- The body of a robot's leg between two wheel units; it covers the battery and boards and keeps contaminated dust out.
- The flanges of the wheel units face each other 208 mm apart and are 102 mm across.
- From each flange a spigot enters the tube: 97.2 mm across, then a 95.8 mm nose from 14.4 mm to 19.5 mm deep.
- On the nose, 16.3 mm deep, sits an O-ring of 2 mm cord in a groove 93 mm across.
- Each spigot has four radial M4 threads 11 mm deep: right, top and left, and one 10° to the right of the bottom, looking in at that end.
- Bending when the robot is lifted: 10 N m.
- Slides on over the wired tray, and comes off for service. The widest thing on the tray is the keel bar below it, rounded to 95 mm across about the tube's axis.
- Quantity: twenty a year.

This is a plain cylinder, so I start from ABS pressure pipe, 110 mm outside with an 8.1 mm wall, sawn a little long and faced to 208 mm. I turn it to 102 mm and bore it through to 96 mm, which leaves a 3 mm wall and clears the keel bar by 0.5 mm. Pipe that came with this bore would leave only 0.1 mm a side for cutting the sealing bores, less than it is out of round. Strength hardly matters: even at the bored ends, 10 N m on a section modulus of about 17,500 mm³ is under 1 MPa.

The ends need care, because an O-ring pushed past four drilled holes would be cut. I bore each mouth to 97.4 mm, wider than the ring's free 97 mm, to a depth of 13.4 mm, which is past the holes. A short ramp then narrows the bore to 96.2 mm. There the gap to the groove is 1.6 mm, so the 2 mm cord is squeezed by a fifth.

The 4.5 mm holes are drilled in a jig before boring, which also clears their burrs. Both ends are alike, so the tube can go on either way round.

The model, in build123d:

```python
"""Leg tube: z runs along it from its middle, y is up.

FLANGE_Z1, SPIGOT_END, RAMP_Z0, RAMP_Z1 and RADIAL_Z count from the middle of a wheel, 26.5 mm outside the tube's end.
"""

import math
from build123d import *

INNER_Y, OUTER_Y = 126, 387  # hinge to the middle of each wheel
BODY_R = 51  # tubes and core flanges
LEAD = 0.5  # lead-in chamfers
CLEAR = {2: 2.2, 2.5: 2.9, 3: 3.4, 4: 4.5}
FLANGE_Z1 = 26.5
SPIGOT_END = 46
TUBE_WALL = 3
MOUTH_D, SEAL_D, RAMP_Z0, RAMP_Z1 = 97.4, 96.2, 39.9, 41.7  # in a tube the 97 mm ring passes the screw holes untouched, and a ramp then squeezes it
RADIAL_Z = 37.5
RADIAL_TURNS = (0, 90, 180, 280)
TUBE_L = OUTER_Y - INNER_Y - 2 * FLANGE_Z1
CUT = Mode.SUBTRACT


def polar(r, angle):
    return r * math.cos(math.radians(angle)), r * math.sin(math.radians(angle))


def facing(at, way, across=None):
    """A place at that point with its z along way."""
    return Plane(origin=at, z_dir=way, x_dir=across).location


def rod(place, d, z0, z1):
    """A round bar along the z of a place."""
    return Solid.make_cylinder(d / 2, abs(z1 - z0), Plane(place * Pos(0, 0, min(z0, z1))))


def outline(points, plane=Plane.XZ):
    """The face inside these corners; on XZ they are (radius, height) for a revolve."""
    return plane * Face(Wire.make_polygon([(*p, 0) for p in points]))


def radial_places(r, side=1):
    """The four screws round a spigot on that side of a wheel, heads outward."""
    return [facing((*polar(r, turn), side * RADIAL_Z), (*polar(1, turn), 0)) for turn in RADIAL_TURNS]


TUBE_SCREWS = [Rot(0, turn, 0) * Pos(0, 0, TUBE_L / 2 + FLANGE_Z1) * place for turn in (0, 180) for place in radial_places(BODY_R, -1)]
TUBE_MOUTH = [(MOUTH_D / 2 + LEAD, 0), (MOUTH_D / 2, LEAD), (MOUTH_D / 2, RAMP_Z0 - FLANGE_Z1), (SEAL_D / 2, RAMP_Z1 - FLANGE_Z1),
              (SEAL_D / 2, SPIGOT_END + 1 - FLANGE_Z1)]

end = TUBE_L / 2
half = [(BODY_R, end), *[(r, end - depth) for r, depth in TUBE_MOUTH], (BODY_R - TUBE_WALL, end - TUBE_MOUTH[-1][1])]
with BuildPart() as tube:
    revolve(outline(half + [(r, -z) for r, z in reversed(half)]), Axis.Z)
    add([rod(place, CLEAR[4], -TUBE_WALL - 1, 1) for place in TUBE_SCREWS], mode=CUT)

result = tube.part
```
